- Holds a fixed 12 mm stainless pivot pin (11.96 mm) square to a thin wall, for the arms that swing a station's weather covers.
- Used in two places. Datum: the wall face that it is fixed to.
- Place A, a 1.5 mm aluminium cover skin: the swinging arm's bush has a 20 mm flange, whose face lies 46.5 mm from the datum. The joint needs 0.5 mm of end play. Load: 770 N across the pin, 52.5 mm from the datum.
- Place B, a 3 mm steel tower: the arm is on the far side of the wall, 10 mm from the datum. Load: 850 N.
- Both walls have three M5 fixings on a 35 mm circle. In the skin these holes are 9 mm, so that the pivot can be set up to 2 mm off in any direction. Outside the skin lies an 8 mm aluminium bar, 48 mm wide, that joins this pivot to the cover's other one. The M5 screws are tapped into it and clamp the skin between bar and part.
- Outdoors, wet at times.
- 320 a year.

A thin wall can't hold a pin upright, so the pin needs a long bore and a wide foot. On the cover the foot clamps the skin to the bar outside, which takes the pin's 770 N × 52.5 mm = 40 N m; the skin alone couldn't. I turn barrel and foot in one piece from 6061-T6 and ream the bore in the same chucking, so that it stands square to the flange.

Place A sets the length: 46.5 mm less 0.5 mm of play gives 46 mm. Place B has no such limit and uses the same piece. The barrel is 20 mm across, to match the bush flange that runs against its end. At the flange's shoulder, 770 N × 45.5 mm on a 20 mm barrel with a 12 mm bore gives 51 MPa, well inside 6061.

The flange is 48 mm across and 7 mm thick. Its diameter follows from the adjustment: the 9 mm holes reach 22 mm from the centre, and with the boss moved 2 mm the flange's rim still just reaches that far. Its 0.5 mm bevel leaves the seating face 0.5 mm short there, a sliver that the clamping doesn't need; the bar covers the hole from outside. Three 5.5 mm holes take the M5 fixings. The bore has a lead-in at both ends for the pin. Anodising protects it outdoors.

The part in build123d (millimetres):

```python
"""Short boss."""

import math
from build123d import *

SKIN = 1.5
COVER_Y = 482 - SKIN
ARM_T = 10
CRANK_Y = 423
PIN_D = 12
BUSH_FLANGE_T = 1
END_PLAY = 0.5
BOSS_FLANGE, BOSS_FLANGE_T, BOSS_D, BOSS_CIRCLE = 48, 7, 20, 35
SHORT_BOSS = COVER_Y - (CRANK_Y + ARM_T + BUSH_FLANGE_T + END_PLAY)
CLEAR = {3: 3.4, 4: 4.5, 5: 5.5, 6: 6.6, 8: 9, 10: 11}
LEAD_IN = 0.5
Z = Vector(0, 0, 1)
CUT = Mode.SUBTRACT


def rods(starts, way, d, length, mode=Mode.ADD):
    with Locations(*[Plane(Vector(p), z_dir=way).location for p in starts]):
        Cylinder(d / 2, length, align=(Align.CENTER, Align.CENTER, Align.MIN), mode=mode)


def holes(starts, way, d, depth):
    if starts:
        rods(starts, way, d, depth, CUT)


def cones(starts, way, d, angle):
    with Locations(*[Plane(Vector(p), z_dir=way).location for p in starts]):
        Cone(d / 2, 0, d / 2 / math.tan(math.radians(angle / 2)), align=(Align.CENTER, Align.CENTER, Align.MIN), mode=CUT)


def lead_in(starts, way, d):
    cones(starts, way, d + 2 * LEAD_IN, 90)


def seats(starts, way, d, depth):
    """Reamed holes with a lead-in at each end."""
    holes(starts, way, d, depth)
    lead_in(starts, way, d)
    lead_in([Vector(p) + way * depth for p in starts], -way, d)


def turned(profile):
    """Revolves a list of (radius, z) about Z."""
    with BuildSketch(Plane.XZ) as half:
        Polygon(*profile, align=None)
    revolve(half.sketch, Axis.Z)


def circle(d, count, start=0, about=(0, 0)):
    turns = [math.radians(start + 360 * k / count) for k in range(count)]
    return [(about[0] + d / 2 * math.cos(a), about[1] + d / 2 * math.sin(a)) for a in turns]


def level(points, z):
    return [(x, y, z) for x, y in points]


def spun(outline):
    """Closes an outline to the axis and revolves it."""
    turned([(0, outline[0][1]), *outline, (0, outline[-1][1])])


def stepped(small, large, shoulder, length, bevel=0.5):
    """The outline of a flanged piece, from its small end."""
    return [(small / 2 - bevel, length), (small / 2, length - bevel), (small / 2, shoulder), (large / 2 - bevel, shoulder), (large / 2, shoulder - bevel), (large / 2, bevel), (large / 2 - bevel, 0)]


def boss_outline(length):
    return stepped(BOSS_D, BOSS_FLANGE, BOSS_FLANGE_T, length)


length = SHORT_BOSS

with BuildPart() as boss:
    spun(boss_outline(length))
    seats([(0, 0, 0)], Z, PIN_D, length)
    holes(level(circle(BOSS_CIRCLE, 3, 90), 0), Z, CLEAR[5], BOSS_FLANGE_T)

result = boss.part
```
